On a camera head's 20 mm tilt shaft, a steel clutch hub is followed by the inner ring of a 6804 ball bearing. Part tolerances leave a gap of 0.1 to 1 mm between them, nominally 0.5 mm, and the shaft would slide by that much. Fill the gap. Hub, ring and filler turn together; the bearing's outer ring stands still and begins at about 24 mm diameter. The axial load is around 10 N on a sloping track. The space is greased and sealed, and the fitter chooses the fit at assembly. 200 robots a year, one place in each.

No single thickness can fill a gap that differs from head to head, so this is a set of flat rings from 0.1 to 1 mm. The fitter measures and picks; the 0.5 mm ring is the middle of the set.

The ring's two diameters follow from what may touch. A 20.2 mm bore slides over the shaft with 0.1 mm all round. The outside is 23.5 mm, so the ring bears on the bearing's inner ring only and can't drag on the outer one.

That leaves a rim 1.65 mm wide with about 113 mm² of face, and 10 N on it is next to nothing. Stainless shim stock comes rolled to an accurate thickness, so the laser only has to cut two circles and nothing is ground. Both faces are alike, and it can't be fitted the wrong way round.

The model, in CadQuery:

```python
"""Tilt shim. Between clutch hub and bearing."""

import cadquery as cq

SHIM = 0.5  # shims are cut from 0.1 to 1 thick and chosen at assembly
SHAFT_D = 20
SHAFT_MID = 23.5

bore = SHAFT_D + 0.2
d = SHAFT_MID
length = SHIM

result = cq.Workplane("XY").circle(d / 2).circle(bore / 2).extrude(length)
```
